Background: a single-cylinder diesel stands on a bridge-shaped bed of 5 mm mild steel inside a mower's hull. Shaking and belt pull try to fold the bridge's two legs fore and aft. This part stops that.

Measured from the hull floor, midway between the legs:
- inner faces of the legs at 155 mm forward and back;
- underside of the bridge 110 mm up, joined to the legs by bends of 5 mm inside radius;
- crankshaft 260 mm up. Its peak of 27 N m acts on a 55 mm pulley radius, 490 N; allow 1 kN for both belt strands, pulling forward;
- the engine's bolts lie 70 mm to each side of the centre plane and must stay within reach of a socket from below, through 32 mm wide slots in the floor, which also drain it on both sides of that plane.

Oil, water and dust gather on the floor. Yearly need: 400.

Fore-and-aft sway of a bridge is a shear load, and a plate in the plane of the sway resists it best. One upright web on the centre plane ties both legs, the bridge and the floor together, and stays 70 mm from the engine bolts.

It is 4 mm S235, laser cut and welded in. The outline fills the opening, 310 by 110 mm, but for 0.5 mm at each leg and under the bridge, so every edge can be welded. The two upper corners are cut off by 8 mm to pass the bed's 5 mm bends. At the opening's full size the web would have no play, and a bed bent 0.5 mm too narrow would not go over it. The outline is therefore 309 by 109.5 mm; the welds bridge the 0.5 mm gaps.

Two 60 mm holes leave 24.75 mm of plate above and below. Level with their centres, 309 − 120 = 189 mm of plate remains, so 1 kN gives 1,000 / (189 × 4) = 1.3 MPa of shear. The web is there for stiffness, and strength does not limit it.

The model, in build123d:

```python
"""Bed web. Braces the bed against the engine's shaking and the pull of the belts."""

import math
from build123d import *

WALL = 4  # thickness of the hull floor and of this web
PLATE = 5  # thickness of the engine bed
FLOOR_Z = 170
FLOOR_TOP = FLOOR_Z + WALL
CRANK = (428, 434)
CRANK_HIGH = 145
BED_X = 160
WEB_PLAY = 0.5  # at each leg and under the bridge, so that the bed goes over the web
CUT_OUT = Mode.SUBTRACT


def outline(points):
    """A face through points (x, y); a third number rounds that corner."""
    spots, ends = [Vector(*p[:2]) for p in points], []
    for k, p in enumerate(points):
        a, b = (spots[k - 1] - spots[k]).normalized(), (spots[(k + 1) % len(spots)] - spots[k]).normalized()
        r, half = p[2] if len(p) > 2 else 0, math.radians(a.get_angle(b)) / 2
        back = r / math.tan(half)
        ends.append((spots[k] + a * back, spots[k] + (a + b).normalized() * (r / math.sin(half) - r) if r else None, spots[k] + b * back))
    edges = []
    for k, (start, crown, end) in enumerate(ends):
        if (start - ends[k - 1][2]).length > 1e-6:
            edges.append(Edge.make_line(ends[k - 1][2], start))
        if crown is not None:
            edges.append(Edge.make_three_point_arc(start, crown, end))
    return Face(Wire(edges))


def holes(d, spots):
    with Locations(*spots):
        Circle(d / 2, mode=CUT_OUT)


BED_H = CRANK[1] - CRANK_HIGH - FLOOR_TOP

x, z = BED_X - PLATE - WEB_PLAY, BED_H - PLATE - WEB_PLAY
with BuildPart() as web:
    with BuildSketch(Plane.XZ):
        add(outline([(-x, 0), (x, 0), (x, z - 8), (x - 8, z), (8 - x, z), (-x, z - 8)]))
        holes(60, [(s * x / 2, z / 2) for s in (-1, 1)])
    extrude(amount=WALL / 2, both=True)

result = web.part
```
